Solder balls of 0.3 mm drop through a steel foil onto a wafer whose pads already carry wet flux, up to 0.05 mm high. Something must keep the foil off that flux, yet so close that no ball slips underneath. The foil's flat underside is 640 mm square, with a 0.35 mm opening over each pad. From the wafer's centre as datum, dies lie on a 20 mm grid whose lines cross there, with a pad in the middle of each whole die and bare streets 2 mm wide between them. To align wafer and foil, cameras look up at two black marks on the foil's underside, at x = ±100 mm and y = -20 mm from the same datum. The 300 mm wafer is surrounded by a plate level with its face, 400 mm square with 30 mm corner radii. Both are pressed up from below. The yearly need is 20.

Only the streets and the margin outside the whole dies may be touched, so the spacer is a grid. Its height must lie between the flux at 0.05 mm and a ball at 0.3 mm. At 0.075 mm it clears the flux by 0.025 mm and is a quarter of a ball, so nothing rolls under.

Polyimide film comes in this thickness, so no machining sets the height, and it is softer than the wafer that it presses on. A laser cuts the windows without pulling at the narrow webs.

There are 148 windows, each 18 mm square, which leaves 2 mm ribs on the streets. The opening in the middle of a window is almost 9 mm from the nearest rib. Everything beyond the whole dies stays solid, out to the 400 mm outline with its 30 mm corners. This carries the foil evenly over the wafer's rim and the plate around it. The sheet is bonded to the foil. Both camera marks lie where two streets cross, so a plain grid would cover them, and the cameras would have to see them through amber film and adhesive. A 1 mm hole therefore leaves each mark bare, at x = ±100 mm and y = -20 mm; the 2 mm ribs have room for it.

The model, in CadQuery:

```python
"""Ball mask ribs."""

import math
import cadquery as cq

WAFER_D = 300
SURROUND = 400
DIE_PITCH = 20
MASK_GAP, STREET = 0.075, 2  # the ribs under the ball mask: higher than a dot of flux, a quarter of a ball
MARK_X, MARK_Y, MARK_HOLE = 100, -20, 1  # the cameras see the foil's two marks through these holes


def dies():
    rows = [(k + 0.5) * DIE_PITCH for k in range(-WAFER_D // DIE_PITCH, WAFER_D // DIE_PITCH)]
    return [(x, y) for x in rows for y in rows if math.hypot(abs(x) + DIE_PITCH / 2, abs(y) + DIE_PITCH / 2) < WAFER_D / 2]


windows = (
    cq.Workplane("XY")
    .pushPoints(dies())
    .rect(DIE_PITCH - STREET, DIE_PITCH - STREET)
    .extrude(-MASK_GAP)
)

mark_holes = (
    cq.Workplane("XY")
    .pushPoints([(-MARK_X, MARK_Y), (MARK_X, MARK_Y)])
    .circle(MARK_HOLE / 2)
    .extrude(-MASK_GAP)
)

result = (
    cq.Workplane("XY")
    .rect(SURROUND, SURROUND)
    .extrude(-MASK_GAP)
    .edges("|Z")
    .fillet(30)
    .cut(windows)
    .cut(mark_holes)
)
```
